Two identical brackets, one 100 mm above the other, hold a monitor and its sheet hood on a vertical post. Design one; 40 are needed a year. Datum: the post's axis.

- Post: 32 mm diameter, polished stainless tube.
- Hood back: a vertical sheet, 2 mm thick, with its outer face 82 mm from the axis.
- Monitor: directly behind that sheet, with M4 threads 10 mm deep. Each bracket uses two, 50 mm either side of centre.
- Load on each bracket: 35 N of weight, 80 N toward or away from the post from the overhang, and 50 N from a push.
- A push at the screen's edge twists each bracket about the post with 8 Nm, and it should not slip.
- Height and direction are set by hand on site.
- Indoors, in view from behind.

Seen from above, the bracket is one flat outline, so it is laser-cut from 15 mm 6061-T6 plate. The cross holes are drilled in a jig and the part is anodised. Nothing is bent or welded.

The 32.4 mm bore slides on the post with about 10 mm of metal round it. A neck 52 mm wide leads to a crossbar 120 mm wide and 10 mm thick, whose face meets the hood. Hollow 10 mm corners join the two.

The monitor screws pass through the middle of the plate's thickness. An M4 × 20 screw uses 10 mm in the crossbar and 2 mm in the hood, and leaves 8 mm in the monitor, short of the thread's end.

One M6 set screw, opposite the monitor, clamps the bracket. To hold 8 Nm at a friction of 0.2 it must press with 8/(2 × 0.2 × 0.016) = 1,250 N.

The model, in FreeCAD:

```python
"""Monitor arm."""

import math
import FreeCAD as App
import Part
from FreeCAD import Vector


def grid(us, vs):
    return [(u, v) for v in vs for u in us]


def both(value):
    return -value, value


MAST_X = 1072
MAST_D = 32
HOOD_BACK = 990
VESA = 100
ARM_THICK = 15


def outline(points):
    """The face inside a polygon (x, y, radius) with rounded corners."""
    arcs = []
    for k, (x, y, r) in enumerate(points):
        corner = Vector(x, y, 0)
        back = (Vector(*points[k - 1][:2], 0) - corner).normalize()
        on = (Vector(*points[(k + 1) % len(points)][:2], 0) - corner).normalize()
        half = back.getAngle(on) / 2
        reach = r / math.tan(half)
        middle = (back + on).normalize() * (r / math.sin(half) - r)
        arcs.append((corner + back * reach, corner + middle, corner + on * reach))
    edges = []
    for k, (start, middle, end) in enumerate(arcs):
        edges.append(Part.Arc(start, middle, end).toShape())
        edges.append(Part.LineSegment(end, arcs[(k + 1) % len(arcs)][0]).toShape())
    return Part.Face(Part.Wire(edges))


ARM_REACH = HOOD_BACK - MAST_X
MONITOR_ARM = [
    (ARM_REACH, -60, 2),
    (ARM_REACH + 10, -60, 2),
    (ARM_REACH + 10, -26, 10),
    (26, -26, 25),
    (26, 26, 25),
    (ARM_REACH + 10, 26, 10),
    (ARM_REACH + 10, 60, 2),
    (ARM_REACH, 60, 2),
]


def make_monitor_arm():
    arm = outline(MONITOR_ARM).extrude(Vector(0, 0, ARM_THICK))

    # post bore
    cuts = [Part.makeCylinder((MAST_D + 0.4) / 2, ARM_THICK + 2, Vector(0, 0, -1))]

    # monitor screw holes
    for y, z in grid(both(VESA / 2), [ARM_THICK / 2]):
        cuts.append(Part.makeCylinder(4.5 / 2, 10, Vector(ARM_REACH, y, z), Vector(1, 0, 0)))

    # set screw thread, from inside the post bore out past the end of the arm
    inner = MAST_D / 2 - 1
    cuts.append(Part.makeCylinder(6 / 2, 26 - inner + 1, Vector(inner, 0, ARM_THICK / 2), Vector(1, 0, 0)))

    return arm.cut(cuts)


result = make_monitor_arm()
Part.show(result)
```
